- Inside a drone's wing, this rib takes the loads of a lift boom screwed on below.
- Datum: the main sleeve's centre; y aft along the chord, z up.
- Tubes through it: main sleeve 22 mm at 0, 0; spar 16 mm at 28, 1.3, crossing the rib 1.1° off square; rear sleeve 12 mm at 68, -1.8. They must slide when the wing warms.
- Skins' insides (y: top, bottom): -32: 14.1, -15.4; 18: 16, -13.5; 68: 11, -11.5; 118: 2.1, -9.4. The wing thins outboard.
- Two metal bushes, 8 mm shank, 24 mm flange below. Flange undersides at -24.6, -17.4 (4 mm thick) and 108.3, -14.3 (5.5 mm thick). Their axes lean 1.3° forward.
- A wire opening ends at y -42.
- Worst load, one motor at 63 N: 238 N up at the front bush, 175 N down at the rear.
- 300 a year.

The bushes' flanges set the thickness: they are 24 mm across, so a 24 mm rib backs them fully. The front one's 238 N then presses on about 400 mm², or 0.6 MPa. Glue on the rear bush's shank holds the 175 N down, at about 0.6 MPa. Plywood suits both, and at this thickness I rout it.

The outline follows the skins at the rib's outboard face, the thinner one, so a straight-routed edge fits under the tapering wing. It starts at y -40, just behind the wire opening, and ends at about 137, past the rear bush.

Two shallow notches, about 29.4 and 28.2 mm wide at the mouth with 24 mm flats, let the flanges seat against wood. The 8.1 mm bush holes are drilled afterwards at the 1.3° lean, since the router only cuts square.

The tube holes are 22.2, 16.7 and 12.2 mm, loose enough to slide. Between main sleeve and spar about 8.5 mm of wood remains, and almost 10 mm between the sleeve and the front bush.

The model, in FreeCAD:

```python
"""Boom rib. Joins the boom's bushes to the spar and both sleeves; their flanges lie in its two notches.

The main sleeve's centre is at y 102.9, z 7.3 here; x runs along the span from the middle of the rib's thickness."""

from math import cos, radians, sqrt
import FreeCAD as App
import Part
from FreeCAD import Vector

BOND = 0.1
PLAY = 0.2  # in laser-cut, routed and printed holes
WING_UPPER = [(0, 0), (0.0125, 0.021), (0.05, 0.046), (0.1, 0.065), (0.2, 0.086), (0.3, 0.094), (0.4, 0.0935), (0.5, 0.086), (0.6, 0.0735), (0.72, 0.0535)]
WING_LOWER = [(0, 0), (0.0125, 0.014), (0.05, 0.025), (0.1, 0.0305), (0.2, 0.032), (0.3, 0.0288)]
LAND = 4
WING_ROOT, WING_DIHEDRAL, WING_INCIDENCE = (108, 349, 223), 0.85, 1.3
WING_ROWS = [(0, 0, 281), (1032, 75, 257)]  # span, nose, tail
WING_FLAP_END = 1019
BOOM_X = 398
BOOM_Z = 198
TUBE_D = 32
BOOM_SCREWS = (427, 560)
BUSH_D = 8
BUSH_FLANGE = 24
BUSH_FLANGES = (4, 5.5)  # flange thickness, front and rear
SEAT_Z = TUBE_D / 2 + 1.5  # where the flanges bear, over the boom's axis
MAIN_JOINER, REAR_JOINER = (452, 232.3, 20), (520, 229, 10)  # y, z, bore of its sleeves, which are 2 larger outside
SPAR_D = 16
SPAR_ROOT = (126, 9.6)
SPAR_TIP = (143, 6.1)
BOOM_RIB = 24
BOOM_RIB_NOSE = 63

X, Y = Vector(1, 0, 0), Vector(0, 1, 0)


def unit(v):
    return v * (1 / v.Length)


def spline(points, ends, steps):
    """The smooth cubic that passes the points at the parameters in steps, with the given derivatives at its ends."""
    gaps = [b - a for a, b in zip(steps, steps[1:])]
    inner = range(1, len(points) - 1)
    slopes = [ends[0]] + [Vector() for _ in inner] + [ends[1]]
    for _ in range(60):  # each sweep at least halves the error
        for i in inner:
            g, h = gaps[i - 1], gaps[i]
            pull = (points[i] - points[i - 1]) * (3 * h / g) + (points[i + 1] - points[i]) * (3 * g / h)
            slopes[i] = (pull - slopes[i - 1] * h - slopes[i + 1] * g) * (0.5 / (g + h))
    poles = [points[0]]
    for i, gap in enumerate(gaps):
        poles += [points[i] + slopes[i] * (gap / 3), points[i + 1] - slopes[i + 1] * (gap / 3)]
    poles.append(points[-1])
    curve = Part.BSplineCurve()
    curve.buildFromPolesMultsKnots(poles, [4] + [2] * len(inner) + [4], steps, False, 3)
    return curve.toShape()


def flank(curve, nose, tail, side, grow):
    """One side of an aerofoil, offset by grow: the curve from the nose, its end, and the end of the straight behind it."""
    chord = tail - LAND - nose
    base = [Vector(0, f * chord, h * chord) for f, h in curve] + [Vector(0, chord, 0)]
    ways = [Vector(0, 0, 1)]
    ways += [unit(unit(b - a) + unit(c - b)) for a, b, c in zip(base, base[1:], base[2:-1])]
    ways += [unit(base[-1] - base[-2])] * 2
    points = [Vector(-BOOM_RIB / 2, nose + p.y - grow * w.z, side * (p.z + grow * w.y)) for p, w in zip(base, ways)]
    steps = [sqrt(f) for f, _ in curve]
    ends = [Vector(0, 0, (points[1].z - points[0].z) / steps[1]),
            Vector(0, 1, side * ways[-1].z / ways[-1].y) * (2 * steps[-1] * chord)]
    return spline(points[:-1], ends, steps), points[-2], points[-1]


def rib_outline(nose, tail, end, grow):
    """An aerofoil inside the skins, cut off square at y = end."""
    top, top_start, top_end = flank(WING_UPPER, nose, tail, 1, grow)
    bottom, bottom_start, bottom_end = flank(WING_LOWER, nose, tail, -1, grow)
    ends = [a + (b - a) * ((end - a.y) / (b.y - a.y)) for a, b in ((top_start, top_end), (bottom_start, bottom_end))]
    back = Part.makePolygon([top_start, *ends, bottom_start])
    return Part.Face(Part.Wire([top, *back.Edges, bottom]))


WING_PLACE = App.Placement(Vector(*WING_ROOT), App.Rotation(Y, -WING_DIHEDRAL) * App.Rotation(X, -WING_INCIDENCE))
BOOM_SPAN = BOOM_X - WING_ROOT[0]
BOOM_RIB_PLACE = App.Placement(WING_PLACE.multVec(Vector(BOOM_SPAN / cos(radians(WING_DIHEDRAL)), 0, 0)),
                               App.Rotation(X, -WING_INCIDENCE))
TO_RIB = BOOM_RIB_PLACE.inverse()

SPAR_WAY = Vector(WING_FLAP_END, SPAR_TIP[0] - SPAR_ROOT[0], SPAR_TIP[1] - SPAR_ROOT[1])
SPAR = (WING_PLACE.multVec(Vector(0, *SPAR_ROOT)), WING_PLACE.Rotation.multVec(SPAR_WAY), SPAR_D + 0.5)
SLEEVES = [(Vector(0, y, z), X, bore + 2) for y, z, bore in (MAIN_JOINER, REAR_JOINER)]


def tube_hole(point, way, d):
    """The hole for a tube where its axis passes the middle of the rib."""
    point, way = TO_RIB.multVec(point), TO_RIB.Rotation.multVec(way)
    spot = point - way * (point.x / way.x)
    return Part.makeCylinder((d + PLAY) / 2, BOOM_RIB, Vector(-BOOM_RIB / 2, spot.y, spot.z), X)


def boom_seat(k):
    """Where bush k bears on the boom, seen from the rib."""
    return TO_RIB * App.Placement(Vector(BOOM_X, BOOM_SCREWS[k], BOOM_Z + SEAT_Z), App.Rotation())


(span_a, nose_a, tail_a), (span_b, nose_b, tail_b) = WING_ROWS
part_way = (BOOM_SPAN + BOOM_RIB / 2 - span_a) / (span_b - span_a)
nose = nose_a + (nose_b - nose_a) * part_way
tail = tail_a + (tail_b - tail_a) * part_way

rib = rib_outline(nose, tail, tail - 34, -2 * BOND).extrude(Vector(BOOM_RIB, 0, 0))
rib = rib.cut(Part.makeBox(BOOM_RIB, 80, 80, Vector(-BOOM_RIB / 2, BOOM_RIB_NOSE - 80, -40)))

for k, flange in enumerate(BUSH_FLANGES):
    seat = boom_seat(k).toMatrix()
    width = BUSH_FLANGE + 6.4
    notch = Part.makeBox(BOOM_RIB, width, 20, Vector(-BOOM_RIB / 2, -width / 2, flange + BOND - 20))
    notch = notch.makeFillet(3.2, [e for e in notch.Edges if e.BoundBox.XLength > BOOM_RIB / 2])
    rib = rib.cut(notch.transformed(seat))
    rib = rib.cut(Part.makeCylinder(BUSH_D / 2 + BOND / 2, 45).transformed(seat))

for tube in [SPAR, *SLEEVES]:
    rib = rib.cut(tube_hole(*tube))

result = rib
Part.show(result)
```
